Inside a machine column, greasy air from an open slot at the front must be kept from electrical gear at the rear, on one side of a central tube. The tube is 150 mm wide with 7.5 mm corner radii, the column's sheet wall is 23.5 mm from its side, and a guide rail's milled seat begins 17 mm in from the tube's edge on its front face. From the foot plate's top, a 12.7 mm thick plate that overhangs the tube's side by 5 mm begins at 1,126 mm, and the wall ends at 1,139 mm, under a sheet cap that is welded to it. The tube itself ends at 1,117 mm, under a lid whose front edge lies 1.5 mm behind the tube's front face. The barrier carries no load; 150 a year.

This is a flat strip laid on the tube's front face and reaching to the wall. It is 1.5 mm stainless 304, cut by laser, with no bends.

It is 37 mm wide. It laps the tube by 14 mm, which gets past the rounded corner on to 6.5 mm of flat for welding and still stops 3 mm short of the rail's seat. Toward the wall it leaves 0.5 mm, so the wall sheet can be fitted and removed; a bead of silicone closes that gap.

The strip is 1,137 mm long, and ends 2 mm below the top of the wall. Beside the overhanging plate it narrows to 17.5 mm, with the step 0.5 mm under the plate and the edge 0.5 mm beside it. Without that notch the plate could not be lowered into place.

The strip alone does not shut the upper end. It leaves 2 mm open under the cap, 0.5 mm round the notch, and 1.5 mm between its back and the tube's lid. Silicone closes these too: at the lid and round the notch once the plate is screwed down, and along the top edge, in a bead 4 mm high, just before the wall and its cap go on. The cap presses that bead down to 2 mm; it tears when the wall is lifted off, and is laid anew. The model shows only the strip.

CAD program (build123d, mm):

```python
"""Left baffle, where it stands in the column: z counts from 9.53 below the foot plate's top, x from the column's right side, y from its front.
The core is the tube, and the shell is the sheet wall."""

from build123d import *

SKIN = 1.52
PLATE_10 = 9.53
PLATE_13 = 12.7
COLUMN_W = 197
COLUMN_H = 1150
CORE_X = -97
CORE_W = 150
CORE_FRONT = 89.5
TOP_PLATE_Z = COLUMN_H - SKIN - PLATE_13


def along_y(y):
    """Sketch plane (x, z) at y; it looks to the front."""
    return Plane.XZ.offset(-y)


def outline(points):
    """A polygon; a point's third number rounds that corner."""
    with BuildSketch() as sketch:
        Polygon(*[p[:2] for p in points], align=None)
        for x, y, radius in (p for p in points if len(p) > 2 and p[2]):
            fillet(sketch.vertices().sort_by_distance((x, y, 0))[0], radius)
    return sketch.sketch


def pad(plane, points, amount, mode=Mode.ADD):
    extrude(plane * outline(points), amount, dir=plane.z_dir, mode=mode)


COLUMN_MID = -COLUMN_W / 2
SHELL_TOP = COLUMN_H - SKIN


def baffle(side):
    """Closes the gap between core and shell, with silicone along the shell, under its cap, round the notch and at the core's lid, and so parts the open slot from the switchgear."""
    root, plate, step, top = CORE_X + side * (CORE_W / 2 - 14), CORE_X + side * (CORE_W / 2 + 5.5), TOP_PLATE_Z - 0.5, SHELL_TOP - 2
    edge = COLUMN_MID + side * (COLUMN_W / 2 - SKIN - 0.5)
    pad(along_y(CORE_FRONT), [(root, PLATE_10), (edge, PLATE_10), (edge, top), (plate, top), (plate, step), (root, step)][::side], SKIN)


with BuildPart() as strip:
    baffle(-1)

result = strip.part
```
